Design the rod that bolts a control cabinet's door at the top. A second one, turned upside down, bolts the bottom.

Heights are from the handle's axis, with the door shut. The handle's tongue drives the rod through a 4 mm rivet, 11.3 mm above the axis and 11.3 mm to its left. A 90° turn brings the rivet 11.3 mm below the axis, on the same side. Straight above the rivet, at 222 mm, a post carries a 6 mm pin, 3.3 mm long, between a 12 mm shoulder and a 9 mm washer. The tongue runs 3.24 mm behind the shoulder's plane. The door frame's lip starts at 245 mm, just in front of that plane. The left door shuts first, and a lip on it runs behind this door's edge, up to 243 mm: its edge is 18 mm left of the axis, and its back 0.5 mm in front of the same plane.

The rod must reach 10 mm behind the frame's lip when shut and clear it by 10 mm when open. It also stops the handle both ways, against 100 N at 80 mm on the lever. Dry, indoors; 60 a year.

The rivet rises and falls 22.6 mm, and that travel sets the rod's length. Its tip lies 245.7 mm from the rivet, so it reaches 12 mm behind the frame's lip when shut and stands 10.6 mm clear of it when open.

I laser-cut it flat from 3.04 mm DC01 and zinc-plate it. That thickness leaves 0.2 mm to the tongue and 0.26 mm under the washer.

The slot is 6.2 mm wide, with 22.6 mm between its end centres, so its ends meet the pin as the handle finishes its turn. The rivet also swings 4.7 mm sideways, and the rod simply tilts about the pin.

The hand can put 100 × 80 / 11.3 = 710 N along the rod. At the 4.2 mm rivet hole, in a 13 mm eye, that is 710 / (8.8 × 3.04) = 27 N/mm². Pushed, a strip only 11 mm wide would buckle at about 1200 N over the 211 mm to the pin. The rod widens from about 11 mm beside the eye to 26 mm at its round tip, which leaves 9 mm of metal beside the slot.

The handle stands too near the left door for this rod. The tip reaches 11.3 + 13 = 24.3 mm left of the axis. With the left door's lip at 18 mm, as drawn, it hooks 6.3 mm behind it, and this door can neither open nor shut without the left one. So I ask the door's designer to move the handle and its posts 10 mm away from the left door before anything is made. That puts the lip's edge 28 mm from the axis and leaves 3.7 mm between rod and lip; the rod itself stays the same. A narrower rod alone wouldn't do: halfway through the turn the rivet's 7 mm head reaches 16 + 3.5 = 19.5 mm, and would meet a lip at 18 mm too.

CAD program (OpenSCAD, mm):

```openscad
// Front latch rod. The origin is the rivet hole, not the handle's axis; y runs up to the tip, and z = 0 is the face toward the post's shoulder.

$fn = 96;

GA11 = 3.04;
DOOR_Z = [146, 666];
LATCH_R = 16;
LATCH_TURN = 90;
LATCH_GUIDE = 38;
LATCH_TIP = 13;
GUIDE_PIN = 6;
LATCH_PLAY = 0.2;

function polar(radius, angle) = [radius * cos(angle), radius * sin(angle)];

LATCH_PIN = polar(LATCH_R, 180 - LATCH_TURN / 2);
opening = DOOR_Z;

guide = (opening[1] - opening[0]) / 2 - LATCH_GUIDE - LATCH_PIN[1];
throw = 2 * LATCH_PIN[1];

// A link: circles [x, y, radius] with the tangents between them.
module eyes(circles) {
    hull()
        for (c = circles)
            translate([c[0], c[1]])
                circle(r = c[2]);
}

module holes() {
    circle(d = 4 + LATCH_PLAY);
    eyes([for (y = [guide, guide + throw]) [0, y, (GUIDE_PIN + LATCH_PLAY) / 2]]);
}

translate([0, 0, -GA11])
    linear_extrude(height = GA11)
        difference() {
            union() {
                eyes([[0, 0, 5.5], [0, guide + LATCH_GUIDE - 3 - LATCH_TIP, LATCH_TIP]]);
                circle(d = 13);
            }
            holes();
        }
```
